400,000 a year, four per aircraft: the large gear that turns a toy's propeller shaft.

Take z = 0 at the top of the shaft's collar, 3.4 mm across, on which the gear sits. The steel shaft above it is 2 mm in diameter. The driving pinion is acetal with 12 teeth, module 0.4, 20° pressure angle and profile shift +0.3. It stands 14.4 mm away and spans z −0.6 to 3.8. The ratio is 5:1. A fixed plate lies at z −1, and the propeller's hub begins at z 7.5.

The gear passes up to 6.2 mN m at 5,900 rpm, dry and in the open. It must not slip on the shaft. It flies, so keep it light.

Sixty teeth follow from the ratio. A profile shift of −0.3 balances the pinion's and holds the 14.4 mm centres, and teeth thinned by 0.12 mm give running play. The tooth force is 6.2 mN m over 12 mm, or 0.52 N, so a 2.7 mm face is ample and lies wholly within the pinion's length.

I mould it in PA6, which runs dry against acetal. To save weight the web is cut away to five spokes, 1.4 mm wide, under a rim of about 1 mm.

The hub is longer than the teeth, at 5 mm, to grip the shaft and keep the gear square. It ends 2.5 mm below the propeller's hub. Its 1.96 mm bore is a press fit on the 2 mm shaft, with a chamfer underneath where the shaft enters.

CAD program (build123d, mm):

```python
"""Main gear. The top of the shaft's collar, z = 0 in the brief, lies at z = -19 here."""

import math
from functools import cache
from build123d import *

DRAFT = 1
PRESS = 0.04
MODULE = 0.4
GEAR_TEETH = 60
SHIFT = 0.3
BACKLASH = 0.12
POD_TOP = -20
SHAFT_D = 2
BUSH_PROUD = 0.2
END_FLOAT = 0.2
COLLAR_T = 0.6
COLLAR_Z = POD_TOP + BUSH_PROUD + END_FLOAT
GEAR_Z = COLLAR_Z + COLLAR_T
GEAR_HUB_D, GEAR_HUB_L, GEAR_W, GEAR_RIM_R, SPOKES, SPOKE_W = 4.4, 5, 2.7, 10.3, 5, 1.4
CUT = Mode.SUBTRACT


def tan(degrees):
    return math.tan(math.radians(degrees))


def pad(sketch, start, end, draft=DRAFT, mode=Mode.ADD, at=(Location(),)):
    """Extrudes a sketch from z = start to z = end; it narrows on the way by draft."""
    up = 1 if end > start else -1
    faces = [(face if face.normal_at().Z * up > 0 else -face).moved(Pos(0, 0, start)) for face in sketch.faces()]
    solids = [extrude(face, amount=abs(end - start), taper=draft, mode=Mode.PRIVATE) for face in faces]
    add([solid.moved(place) for solid in solids for place in at], mode=mode)


def pegs(points, d, start, end, draft=DRAFT, mode=Mode.ADD):
    """Round bosses, or holes, of diameter d at z = start; they narrow toward z = end by draft."""
    long, up = abs(end - start), 1 if end > start else -1
    planes = [Plane((x, y, start), z_dir=(0, 0, up)) for x, y in points]
    add([Solid.make_cone(d / 2, d / 2 - long * tan(draft), long, p) if draft else Solid.make_cylinder(d / 2, long, p) for p in planes], mode=mode)


def holes(points, d, start, end, draft=0):
    pegs(points, d, start, end, draft, CUT)


def lead_in(points, d, z, way, size=0.3):
    """Chamfers the mouths of holes that go from z the given way along z."""
    pegs(points, d + 2 * size, z, z + way * (size + 0.1), 45, CUT)


O = [(0, 0)]


def gear_outline(teeth, shift, thinner=0.0):
    """Involute teeth of 20 degrees, the first on +x."""
    pitch, pressure = MODULE * teeth / 2, math.radians(20)
    base, tip, root = pitch * math.cos(pressure), pitch + MODULE * (1 + shift), pitch - MODULE * (1.4 - shift)
    involute = lambda r: math.tan(a := math.acos(min(base / r, 1))) - a
    half = lambda r: (MODULE * (math.pi / 2 + 2 * shift * math.tan(pressure)) - thinner) / (2 * pitch) + involute(pitch) - involute(r)
    point = lambda r, a: Vector(r * math.cos(a), r * math.sin(a))
    start, edges = max(base, root), []
    radii = (start, (start + tip) / 2, tip)
    for k in range(teeth):
        mid, step = 2 * math.pi * k / teeth, 2 * math.pi / teeth
        rising, falling = [point(r, mid - half(r)) for r in radii], [point(r, mid + half(r)) for r in reversed(radii)]
        gap = [falling[-1], *([point(root, mid + half(start)), point(root, mid + step - half(start))] if root < start else []), point(start, mid + step - half(start))]
        edges += [Edge.make_three_point_arc(*rising), Edge.make_line(rising[-1], falling[0]), Edge.make_three_point_arc(*falling)]
        edges += [Edge.make_line(a, b) for a, b in zip(gap, gap[1:])]
    return Face(Wire(edges))


@cache
def make_main_gear():
    with BuildPart() as gear:
        pad(gear_outline(GEAR_TEETH, -SHIFT, BACKLASH), GEAR_Z, GEAR_Z + GEAR_W, 0)
        with BuildSketch(Plane.XY.offset(GEAR_Z)) as windows:
            Circle(GEAR_RIM_R)
            Circle(GEAR_HUB_D / 2 + 0.3, mode=CUT)
            with PolarLocations(GEAR_RIM_R / 2 + 1, SPOKES):
                Rectangle(GEAR_RIM_R, SPOKE_W, mode=CUT)
            fillet(windows.vertices(), 0.5)
        extrude(amount=GEAR_W, mode=CUT)
        pegs(O, GEAR_HUB_D, GEAR_Z, GEAR_Z + GEAR_HUB_L)
        holes(O, SHAFT_D - PRESS, GEAR_Z, GEAR_Z + GEAR_HUB_L)
        lead_in(O, SHAFT_D - PRESS, GEAR_Z, 1, 0.2)
    return gear.part


result = make_main_gear()
```
